- Holds the lower ends of a ukulele's four strings and passes their vibration to the top.
- Datum: the saddle's line on the top's face; x toward the tail.
- Strings: nylon, 0.6 to 0.9 mm, no ball ends, 13.3 mm apart. The player must be able to replace them.
- Saddle: a loose bar 3 mm thick, 46 mm long and 7.5 mm high. Its crown stands 10 mm above the top.
- Top with its backing: 4 mm of plywood, with two 6.2 mm holes at x = 13, 13.3 mm either side of centre.
- Fastened by epoxy and by two 2.9 × 9.5 screws from below, with washers 0.8 mm thick.
- Load: 4 × 45 N toward the neck at the saddle's crown, for years.
- Quantity: 50,000 a year.

Strings without ball ends are best tied, so the tail of the bridge is a bar with a 2 mm wide eye under it for each string. Tunnels 5.5 mm wide lead out behind. Eyes and tunnels are open below, so the ABS moulding needs no slides.

The foot is 22.5 × 52 mm, and 2.5 mm thick wings widen it to 72 mm. About 1,230 mm² remains for glue, which gives 180 / 1,230 = 0.15 MPa of shear.

The saddle stands on a 2.5 mm floor, which puts its crown at 10 mm. The slot is 5 mm deep. It is 0.05 mm wider than the saddle at the floor and about 0.14 mm at the mouth, so that the saddle can't lean far. A trough between slot and bar keeps the section thin.

Two 6 mm bosses drop into the wood and place the bridge. They are 3 mm long, 1 mm short of the far face, so the washers pull on wood. The screws bite about 7.7 mm.

The part in FreeCAD (millimetres):

```python
"""Bridge. Glued and screwed to the top. The strings are tied round its bar, which holds any gauge."""

import FreeCAD as App
import Part
from FreeCAD import Vector
from math import radians, tan

BRIDGE_SPREAD = 40
WALL = 2.5
ROOT_R = 0.7
DRAFT = 1.5
RIB_DRAFT = 0.5
PIN_DRAFT = 0.6
KEY_GAP = 0.15
PLY = 2
BRIDGE_FRONT, BRIDGE_BACK, BRIDGE_WIDTH, BRIDGE_HEIGHT = -4.5, 18, 52, 7.5
BRIDGE_MIDDLE, WING_LENGTH, WING_SPAN = (BRIDGE_FRONT + BRIDGE_BACK) / 2, 16, 72
TIE_FRONT, BRIDGE_SCREW_X, BRIDGE_CORE = 8.5, 13, 3
SPIGOT_D = 6
SPIGOT_LENGTH = 2 * PLY - 1
TUNNEL_X, TUNNEL_WIDTH, TUNNEL_HEIGHT, EYE_WIDTH, EYE_HEIGHT = 11.5, 5.5, BRIDGE_HEIGHT - WALL, 2, 4.5
SADDLE_THICK = 3
SADDLE_PLAY = 0.05
SADDLE_LENGTH = 46
BRIDGE_PILOT = (2.4, 9)
BRIDGE_SCREWS = [(BRIDGE_SCREW_X, side * BRIDGE_SPREAD / 3) for side in (1, -1)]


def string_ys(spread):
    return [spread * (n - 1.5) / 3 for n in range(4)]


def polygon_face(points):
    return Part.Face(Part.makePolygon(points + points[:1]))


def edges_at(shape, z):
    """The edges that lie at a height."""
    return [e for e in shape.Edges if all(abs(v.Z - z) < 1e-4 for v in e.Vertexes)]


def rounded_block(length, width, radius, height, draft):
    """A drafted block on Z = 0, centred on the Z axis, with a cone at each corner."""
    x, y = length / 2 - radius, width / 2 - radius
    top = radius - height * tan(radians(draft))
    along = polygon_face([
        Vector(-x - radius, -y, 0), Vector(x + radius, -y, 0),
        Vector(x + top, -y, height), Vector(-x - top, -y, height),
    ]).extrude(Vector(0, 2 * y, 0))
    across = polygon_face([
        Vector(-x, -y - radius, 0), Vector(-x, y + radius, 0),
        Vector(-x, y + top, height), Vector(-x, -y - top, height),
    ]).extrude(Vector(2 * x, 0, 0))
    quarter = Part.makeCone(radius, top, height, Vector(0, 0, 0), Vector(0, 0, 1), 90)
    corners = [
        quarter.rotated(Vector(0, 0, 0), Vector(0, 0, 1), 90 * n).translated(Vector(cx, cy, 0))
        for n, (cx, cy) in enumerate([(x, y), (-x, y), (-x, -y), (x, -y)])
    ]
    return along.multiFuse([across] + corners).removeSplitter()


def pin(d, depth):
    """A drafted pin that narrows downward from Z = 0."""
    tip = d / 2 - depth * tan(radians(PIN_DRAFT))
    return Part.makeCone(d / 2, tip, depth, Vector(0, 0, 0), Vector(0, 0, -1))


def bridge_coring():
    """An eye and a tunnel under the tie bar for each string, screw pilots and a hole that lightens the middle."""
    half_length, half_width = TUNNEL_X - TIE_FRONT + 1, EYE_WIDTH / 2
    inset = EYE_HEIGHT * tan(radians(2 * DRAFT))
    eye = Part.makeWedge(
        -half_length, 0, -half_width, -half_width + inset, -half_length + inset,
        half_length, EYE_HEIGHT, half_width, half_width - inset, half_length - inset,
    ).rotated(Vector(0, 0, 0), Vector(1, 0, 0), 90)
    eye = eye.makeFillet(ROOT_R, [e for e in edges_at(eye, EYE_HEIGHT) if e.BoundBox.XLength > EYE_WIDTH])
    tunnel = rounded_block(2 * (BRIDGE_BACK - TUNNEL_X), TUNNEL_WIDTH, 2 * ROOT_R, TUNNEL_HEIGHT, 2 * DRAFT)
    core = Part.makeCone(
        BRIDGE_CORE / 2, BRIDGE_CORE / 2 - TUNNEL_HEIGHT * tan(radians(2 * DRAFT)), TUNNEL_HEIGHT,
        Vector(BRIDGE_SCREW_X, 0, 0),
    )
    eyes = [eye.translated(Vector(TUNNEL_X, y, 0)) for y in string_ys(BRIDGE_SPREAD)]
    tunnels = [tunnel.translated(Vector(BRIDGE_BACK, y, 0)) for y in string_ys(BRIDGE_SPREAD)]
    coring = core.multiFuse(eyes + tunnels).removeSplitter()
    coring = coring.makeFillet(ROOT_R, edges_at(coring, TUNNEL_HEIGHT))
    pilot = pin(*BRIDGE_PILOT).rotated(Vector(0, 0, 0), Vector(1, 0, 0), 180)
    return coring.multiFuse([pilot.translated(Vector(x, y, -SPIGOT_LENGTH)) for x, y in BRIDGE_SCREWS])


bridge = rounded_block(BRIDGE_BACK - BRIDGE_FRONT, BRIDGE_WIDTH, WALL, BRIDGE_HEIGHT, DRAFT)
bridge = bridge.makeFillet(2 * ROOT_R, edges_at(bridge, BRIDGE_HEIGHT))
bridge = bridge.translated(Vector(BRIDGE_MIDDLE, 0, 0))

# between the saddle's rail and the tie bar
trough_depth = BRIDGE_HEIGHT - WALL
mouth = (TIE_FRONT + BRIDGE_FRONT + 2) / 2
floor = mouth - trough_depth / tan(radians(80))
trough = polygon_face([
    Vector(x, 0, z) for x, z in [
        (-floor, -trough_depth), (floor, -trough_depth), (mouth, 0), (BRIDGE_BACK / 2, 0),
        (BRIDGE_BACK / 2, WALL), (-BRIDGE_BACK / 2, WALL), (-BRIDGE_BACK / 2, 0), (-mouth, 0),
    ]
]).extrude(Vector(0, 2 * BRIDGE_WIDTH, 0))
trough = trough.makeFillet(ROOT_R, [e for e in trough.Edges if e.BoundBox.YLength > BRIDGE_WIDTH])
trough = trough.translated(Vector((TIE_FRONT - BRIDGE_FRONT) / 2, -BRIDGE_WIDTH, BRIDGE_HEIGHT))
bridge = bridge.cut(trough).removeSplitter()

wings = rounded_block(WING_LENGTH, WING_SPAN, WING_LENGTH / 4, WALL, DRAFT)
bridge = bridge.fuse(wings.translated(Vector(BRIDGE_MIDDLE, 0, 0))).removeSplitter()

for x, y in BRIDGE_SCREWS:  # screw bosses, which place it and the bridge plate on the top
    bridge = bridge.fuse(pin(SPIGOT_D, SPIGOT_LENGTH).translated(Vector(x, y, 0)))

saddle_slot = rounded_block(
    SADDLE_THICK + SADDLE_PLAY, SADDLE_LENGTH + 2 * KEY_GAP, 0, BRIDGE_HEIGHT, -RIB_DRAFT
).translated(Vector(0, 0, WALL))
bridge = bridge.cut(saddle_slot).cut(bridge_coring()).removeSplitter()

result = bridge
Part.show(result)
```
